Yearly quantity: 1,000. The part carries the windings of a 2.46 MHz transformer that feeds a mass filter with 337 V peak on each side.

Three windings share one axis and a 23 mm inside diameter. In the middle lies the link, two turns of 0.9 mm wire, 4 mm long and 25.2 mm across. On each side of it, starting 4 mm from the middle, is a secondary of 54 turns of 0.32 mm enamelled wire, 20 mm long and 23.9 mm across. The turns must not wander, because the circuit is tuned to them, and link and secondaries must stay apart.

The axis runs parallel to a 1.6 mm circuit board. Two 3.2 mm holes in the board lie under the axis, 28 mm to each side of the middle, for 2.9 × 9.5 mm tapping screws from below. Keep the windings clear of the board. A shield can leaves 40.5 mm to each side of the middle along the axis and 40 mm above the board. Its nearer side wall is 20.5 mm from the axis. On that side one of its standoffs, 5.5 mm across flats, rises from the board 36 mm from the middle and 15 mm beside the axis. The air is about 55 °C.

The former sits in a strong RF field, where a lossy plastic would heat up and damp the tuned circuit. PTFE has very low loss, and it turns and drills easily.

The core is 23 mm in diameter and 64 mm long. Two ribs, 2 mm wide and 26 mm across, enclose the 4 mm space for the link. They stand 1.5 mm above the core and the link only 1.1 mm, so its turns cannot climb over. Between each rib and the end block is a 20 mm space for one secondary.

The end blocks are 30 mm across and 8 mm long. A flat, 14 mm from the axis, is milled on both as feet. It holds the secondaries 14 − 11.95 = 2 mm off the board and the link 1.4 mm.

In each foot a 2.2 mm pilot hole, 10 mm deep, takes a tapping screw. With the board's 1.6 mm taken off, the screw reaches 7.9 mm into the PTFE. The 8 mm block leaves 2.9 mm of wall on both sides of the hole, enough for a soft plastic.

The model, in CadQuery:

```python
"""Coil former. Its axis is z, with the middle at z = 0; the feet face the board toward +x."""

import cadquery as cq

FORMER_D = 30
FORMER_L = 64
FORMER_FLAT = 14
FORMER_CORE = 23
FORMER_RIB_D = 26
FORMER_END = 8
FORMER_PILOT = 2.2
FORMER_PILOT_L = 10
LINK_L = 4
FORMER_RIB = 2
FORMER_SCREWS = (-(FORMER_L - FORMER_END) / 2, (FORMER_L - FORMER_END) / 2)


def shaft(d, z0, z1):
    return cq.Workplane("XY", origin=(0, 0, min(z0, z1))).circle(d / 2).extrude(abs(z1 - z0))


former = shaft(FORMER_CORE, -FORMER_L / 2, FORMER_L / 2)
for s in (-1, 1):
    former = former.union(shaft(FORMER_D, s * (FORMER_L / 2 - FORMER_END), s * FORMER_L / 2))
    former = former.union(shaft(FORMER_RIB_D, s * LINK_L / 2, s * (LINK_L / 2 + FORMER_RIB)))

flat = cq.Workplane("YZ", origin=(FORMER_FLAT, 0, 0))
former = former.cut(flat.rect(2 * FORMER_D, 2 * FORMER_L).extrude(FORMER_D))
former = (
    former.copyWorkplane(cq.Workplane("YZ", origin=(FORMER_FLAT, 0, 0)))
    .pushPoints([(0, z) for z in FORMER_SCREWS])
    .hole(FORMER_PILOT, FORMER_PILOT_L)
)

result = former
```
